When the lift of our carrier is down, its deck rests on posts. This is the pair at the front end; 100 a year.

Heights are from the floor. The post stands on a steel plate whose top is at 299. It carries a 30 x 30 cap, 16 thick, whose top must be at 586. The plate closes the post's foot completely; the cap has an M16 hole right through its middle, for a lifting ring. A deck rib comes down beside it: the rib's face is 20 mm from the post's axis, from 546 up.

Loads: 3.5 kN straight down from the laden deck. The empty vehicle is also hoisted by a ring in the cap. If only two slings pull, the post sees 2.5 kN upward and 0.95 kN sideways, acting 335 mm above its foot. Indoor use, painted with the chassis.

Hoisting decides the section, not the deck. The sideways pull makes 0.95 kN x 335 mm = 318 N m at the foot, while 3.5 kN downward is only about 12 MPa in a thin tube.

A 30 x 30 x 3 mm S235 tube has a section modulus near 2340 mm³ with its rounded corners, so it bends at 136 MPa, against 235 yield. It matches the cap, and its face stays 5 mm clear of the rib; a 40 mm tube would touch it.

Stock tube sawn square is the cheapest way to make it, with no folding and no long weld. The length is what is left between plate and cap: 586 - 16 - 299 = 271 mm. One wall has a 4 mm vent 20 mm above the foot. During welding the hot air can also leave by the cap's M16 hole, so the vent is needed only while that thread is plugged, as for painting.

The model, in CadQuery:

```python
"""End post. It lies along X, centred on the origin, with its foot at -X."""

import cadquery as cq

CHASSIS_TOP = 287
TUBE_WALL = 3
POST_TOP, POST_CAP_T = 586, 16
END_POST = 30
BEARER_T = 12
VENT_D = 4  # lets the air out of welded tubes
END_POST_L = POST_TOP - POST_CAP_T - CHASSIS_TOP - BEARER_T
w = END_POST
h = END_POST
wall = TUBE_WALL
length = END_POST_L
vents = [20 - END_POST_L / 2]

bore = (
    cq.Workplane("XY")
    .box(length, w - 2 * wall, h - 2 * wall)
    .edges("|X")
    .fillet(wall)
)
tube = cq.Workplane("XY").box(length, w, h).edges("|X").fillet(2 * wall).cut(bore)

vent_holes = (
    cq.Workplane("XY")
    .pushPoints([(x, 0) for x in vents])
    .circle(VENT_D / 2)
    .extrude(-h)
)

result = tube.cut(vent_holes)
```
